The user fills a hand dispenser by pushing this piece up with the thumb, and empties it by pushing it down. Datum: the housing's front face, y = 0, forwards negative, and the height of two fixing pins with the slider up, z = 0.

The pins are Ø2 grooved pins at x = ±3. They stand 7.1 mm out of a steel bar whose front face lies at y = +3.7, behind a slot in the housing. The slot is 11.4 mm wide and runs from z = −53.5 to +9. Travel is 50.5 mm downwards, and there the slider itself must stop against the slot's lower end.

Thumb force is 5 to 15 N in use and 50 N at worst, both ways. Gloves may be wet. It gets wiped with isopropanol. Make it for 20,000 pipettes a year, one each.

A thumb-piece with a shaped front and blind holes at the back is a natural injection moulding. ABS is stiff enough and holds a pressed pin.

The outside is 13 mm wide and 25.3 mm high. A round-nosed ridge at the top stands out 10.1 mm, so the thumb can push up under it or down on it. Below it the scoop is 4.8 mm thick, with six small ribs for wet gloves.

A tongue, 10.6 mm wide, goes through the slot with 0.4 mm a side. It lies flat on the bar, so the pins don't take all the tilt of a push on the ridge. Its lower edge is 3 mm below the pins and meets the slot's end after exactly 50.5 mm.

The pin holes are Ø1.98 and 7.4 mm deep, so the pins' ridges bite and don't touch bottom. The back clears the housing by 0.2 mm. Pockets in the back even out the thick ridge and leave the mould with the tongue.

CAD program (CadQuery, mm):

```python
"""Fill slider. Its origin lies at the top of its back face.

That is 0.2 mm before the housing's front face and 7.8 mm above the pins.
SLOT_Z, SLIDER_Z and PIN_Z are heights above the housing's underside;
FRONT, RACK_Y and SLIDER_Y are measured from the pipette's long axis.
"""

import cadquery as cq

DRAFT = 0.6
PITCH = 1
TEETH = 49
OVERRUN = 1.5  # travel below the end of the last dose
FILL = TEETH * PITCH + OVERRUN
FRONT = 19
SLOT_W = 11.4
SLOT_Z = 94
RACK_Y = -15.3
RIB_T = 2.9
PIN_D = 2
SLIDER_W, SLIDER_H, SLIDER_T, SLIDER_RIDGE = 13, 25.3, 4.8, 10.4
SLIDER_Y, SLIDER_Z, SLIDER_RIBS, RIB_PITCH = -FRONT - 0.2, 155.3, 6, 2.1
TONGUE_H, PIN_X, PIN_Z, GROOVED_L = SLIDER_Z - SLOT_Z - FILL, 3, 147.5, 10


def grip_rib(length):
    return (
        cq.Workplane("YZ", origin=(-length / 2, 0, 0))
        .circle(0.6)
        .extrude(length)
        .edges("%CIRCLE")
        .fillet(0.45)
    )


def on_front_rim(edge):
    center = edge.Center()
    across_scoop = abs(center.x) < 1 and 1 - SLIDER_H < center.z < -1
    return edge.BoundingBox().ymax < -1 and not across_scoop


reach = RACK_Y - SLIDER_Y
outline = (
    cq.Sketch()
    .rect(SLIDER_W, SLIDER_H)
    .vertices("<Y")
    .fillet(4.5)
    .reset()
    .vertices(">Y")
    .fillet(1.5)
    .reset()
)
slider = (
    cq.Workplane("XZ", origin=(0, 0, -SLIDER_H / 2))
    .placeSketch(outline)
    .extrude(SLIDER_RIDGE, taper=1.5)
)

# Scoop for the thumb, under a round-nosed ridge
scoop = (
    cq.Sketch()
    .polygon([
        (-SLIDER_T, -SLIDER_H - 1),
        (-SLIDER_T, -7),
        (-SLIDER_RIDGE + 0.6, -4),
        (-SLIDER_RIDGE, 1),
        (-SLIDER_RIDGE - 2, 1),
        (-SLIDER_RIDGE - 2, -SLIDER_H - 1),
        (-SLIDER_T, -SLIDER_H - 1),
    ])
    .vertices(cq.selectors.NearestToPointSelector((-SLIDER_T, -7, 0)))
    .fillet(5)
    .reset()
    .vertices(cq.selectors.NearestToPointSelector((-SLIDER_RIDGE + 0.6, -4, 0)))
    .fillet(1.5)
    .reset()
)
slider = slider.cut(
    cq.Workplane("YZ", origin=(-SLIDER_W, 0, 0)).placeSketch(scoop).extrude(2 * SLIDER_W)
)
slider = slider.edges().filter(on_front_rim).fillet(1)

rib = grip_rib(8.5)
for i in range(SLIDER_RIBS):
    slider = slider.union(rib.translate((0, 0.1 - SLIDER_T, -10.3 - RIB_PITCH * i)))

# Tongue in the body's slot, coring and pin holes
tongue = (
    cq.Workplane("ZX", origin=(0, 0, -(TONGUE_H + 0.3) / 2))
    .rect(TONGUE_H - 0.3, SLOT_W - 0.8)
    .extrude(reach, taper=DRAFT)
)
slider = slider.union(tongue)
for z, width, height, floor in (
    (-2.3, 7.6, 1.5, 7.5),
    (-3.4, 7.6, 3.7, 2.8),
    (PIN_Z - SLIDER_Z, 1.6, 2.8, 1.5),
    (-17.5, 9, 11.5, 3),
):
    pocket = cq.Sketch().rect(width, height).vertices().fillet(min(width, height) / 3).reset()
    slider = slider.cut(
        cq.Workplane("XZ", origin=(0, reach, z))
        .placeSketch(pocket)
        .extrude(reach + floor, taper=1)
    )
pin_holes = (
    cq.Workplane("XZ", origin=(0, reach, PIN_Z - SLIDER_Z))
    .pushPoints([(-PIN_X, 0), (PIN_X, 0)])
    .circle(PIN_D / 2 - 0.01)
    .extrude(GROOVED_L - RIB_T + 0.3)
)
slider = slider.cut(pin_holes)

result = slider
```
